Rear cover of a robot's elbow, 120 a year. It hides the servo between the two cheeks of the forearm. Datum: middle of the hinge axis; x along it, y to the rear, z up.

- A steel bracket holds the servo. Its rear face lies at y = 19.7, x = ±17. M2.5 threads can be reached through it at x = ±12, z = 5 and −7.
- The servo's case reaches x = ±19. Its output disc, 23 mm across, reaches x = 22.5.
- The forearm's cheeks begin at x = ±22.7, and the aluminium fork plates set into them at x = ±22.5. Between them its hollow has a radius of 30.5 about the hinge, and it bends forward by 110°.
- The upper arm ends above in a round rim, 84 mm across, at z = 39, centred on y = 12. The cover turns under it.
- A front cover meets this one at y = 0.
- A 5 mm cable leaves downward behind the hinge, at x = 0.
- Knocks only; wiped daily.

The cover wraps a servo on three sides, with inward bosses and a round flange. Powder-printed PA12 makes that without a tool or draft, and paint gives a surface that wipes clean.

The lower part is a tongue, 44 mm wide and rounded to 29 mm about the hinge. That leaves 0.5 mm to each fork plate, 0.7 mm to each cheek and 1.5 mm in the forearm's hollow. Its side walls are 2 mm, which keeps 1 mm to the servo's case; the rear wall is 2.5 mm.

Upward the tongue flares to the rear and ends in a round flange, 83 mm across, at z = 38, 1 mm under the upper arm's rim.

Four 7 mm bosses stand on the bracket, and screws through them go into the servo's own threads. Their heads sink into 5.2 mm pockets on 3.5 mm of nylon. A 25 mm opening at the hinge clears the output disc. An 8 mm slot at the bottom lets the cable move as the elbow bends.

CAD program (CadQuery, mm):

```python
"""Elbow back. The origin lies on the axis of the upper arm's rim, 12 behind the middle of the hinge axis; y to the rear, z up."""

import math
import cadquery as cq

UPPER_ARM = 205
TWIST_SEAM = 166  # below the shoulder
HINGE_AHEAD = 12  # the hinge axis lies so far ahead of the origin
THIN_WALL = 2.5
SEAM = 0.3  # between this cover and the front one, half of it on each
TONGUE_R = 29
TONGUE_HALF = 22
CLEAR = {2: 2.4, 2.5: 2.9, 3: 3.4, 4: 4.5, 5: 5.5, 6: 6.6, 8: 9}
SHEET_T = 2
SERVO = (43, 13, 17.5, 19)
BRACKET_HALF = SERVO[2] + 0.2
SERVO_SIDE = [(x, z) for x in (7, -5, -35) for z in (12, -12)]


def tongue(wall=0.0):
    r, y, top = TONGUE_R - wall, -HINGE_AHEAD, UPPER_ARM - TWIST_SEAM - 1 + wall
    half = TONGUE_HALF - wall * 0.8
    # the bend of radius 20 between the upright back and the slope up to the rim
    bend_y, bend_z = y + r, 8 + wall / 3
    angle = math.atan2(41 - wall - bend_y, top - wall - bend_z)
    reach = 20 * math.tan(angle / 2)
    return (
        cq.Workplane("YZ")
        .workplane(offset=-half)
        .moveTo(y - r, top)
        .lineTo(y - r, 0)
        .threePointArc((y, -r), (y + r, 0))
        .lineTo(bend_y, bend_z - reach)
        .tangentArcPoint((bend_y + reach * math.sin(angle), bend_z + reach * math.cos(angle)), relative=False)
        .lineTo(41 - wall, top - wall)
        .lineTo(41 - wall, top + 0.01)
        .close()
        .extrude(2 * half)
        .intersect(cq.Workplane("XY").workplane(offset=-50).circle(83 / 2 - wall).extrude(100))
    )


TONGUE_BOLTS = [(x, -along) for along, x in SERVO_SIDE if along > -10]

top, leg = UPPER_ARM - TWIST_SEAM - 1, HINGE_AHEAD - (BRACKET_HALF + SHEET_T)


def bolt_rods(d, end):
    """Cylinders at the tongue's bolts, from well behind the cover forward to a level."""
    return cq.Workplane("XZ").workplane(offset=-60).pushPoints(TONGUE_BOLTS).circle(d / 2).extrude(60 + end)


rim = cq.Workplane("XY").workplane(offset=top - 2.5).circle(83 / 2).extrude(2.5)
rear = cq.Workplane("XY").box(200, 200, 200, centered=(True, False, True)).translate((0, SEAM / 2 - HINGE_AHEAD, 0))
hinge = cq.Workplane("YZ").workplane(offset=-50).center(-HINGE_AHEAD, 0).circle(25 / 2).extrude(100)
cable = cq.Workplane("XY").box(8, 46, 37, centered=(True, False, False)).translate((0, -6, -40))  # the cable's way

cover = (
    tongue()
    .union(rim)
    .cut(tongue(THIN_WALL))
    .union(bolt_rods(7, leg).intersect(tongue(1)))
    .intersect(rear)
    .cut(hinge)
    .cut(bolt_rods(CLEAR[2.5], leg))
    .cut(bolt_rods(5.2, leg - 3.5))
    .cut(cable)
)

result = cover
```
